Inside a circuit breaker's solenoid, a tube must guide the plunger and insulate it from the live coil. Positions in mm along the axis, from the collar of the fixed core.

- The plunger, 5.0 across and 11.5 long, slides 4.2. At rest it reaches 19.1 and must stop there, against 0.5 N.
- A 1.8 mm striker runs through the plunger and out beyond it.
- The fixed core fills the other end: 5.5 across from 0 to 2.2, with a 7 mm collar outside. It must stay in place.
- The coil, 7.5 inside, lies at 0.4 to 13.8 and is in place before the tube goes in, core's end first. It gives off about 1.2 W at 63 A.
- A steel wall with a 7.24 mm hole, at 16.6 to 17.8, has to hold the tube. The tube is pushed in from the far side.
- A case rib stands at 20.2.
- Flame-retardant; 2 million a year.

Between the 5.0 mm plunger and the 7.5 mm coil there is 1.25 mm on each side for insulation and clearance. A moulded tube of PBT-GF30 V0 fits in that, with walls of 0.8 to 1.05 mm. PBT takes up little water, so the bore keeps its size.

The bore narrows by half a degree toward its closed end, from 5.46 to 5.16 mm, so the mould's core can be drawn. Pressing the tube into the steel wall closes the bore there by about 0.06 mm, from 5.18 to 5.12 mm. The plunger still has 0.12 mm at this tightest point. The first 2.4 mm is parallel and grips the 5.5 mm fixed core.

The outside tapers the other way, from 7.02 to 7.30 mm. It passes freely through the coil, and starts to press in the wall's 7.24 mm hole only about 5 mm before its seat. The last 1.6 mm below the flange is parallel and holds it there. An 8.4 mm flange then stops against the wall.

The closed end is 1 mm thick and stops the plunger. Its 2.3 mm hole lets the striker through. The tube ends at 20.1 mm, just short of the case's rib.

The model, in build123d:

```python
"""Sleeve."""

from build123d import *

STROKE = 4.2
YOKE_T = 1.2
YOKE_FRONT = 7.4
CORE_X = -10.6
CORE_L = 6
COLLAR_T = 0.8
CONE_L = 1.8
PLUNGER_L = 11.5
SLEEVE_R = 3.65


def outline(*points):
    """A face through points; a third number rounds that corner."""
    with BuildSketch() as face:
        Polygon(*[p[:2] for p in points], align=None)
        for p in points:
            if len(p) == 3:
                fillet(face.vertices().sort_by_distance(p[:2])[0], p[2])
    return face.sketch


def turned(*profile):
    """A round piece about z, from (r, z) points."""
    with BuildPart() as piece:
        with BuildSketch(Plane.XZ):
            add(outline(*profile))
        revolve(axis=Axis.Z)
    return piece.part


CONE_Z = CORE_L - CONE_L  # coned poles pull harder across a long gap
PLUNGER_X, SLEEVE_X = CORE_X + CONE_Z + STROKE, CORE_X + COLLAR_T
SLEEVE_L, FLANGE_Z = PLUNGER_X + PLUNGER_L - SLEEVE_X, YOKE_FRONT + YOKE_T / 2 - SLEEVE_X

result = turned((2.73, 0), (3.51, 0), (SLEEVE_R, FLANGE_Z - 1.6), (SLEEVE_R, FLANGE_Z), (4.2, FLANGE_Z), (4.15, SLEEVE_L + 1), (1.15, SLEEVE_L + 1), (1.15, SLEEVE_L), (2.58, SLEEVE_L), (2.73, 2.4))
```
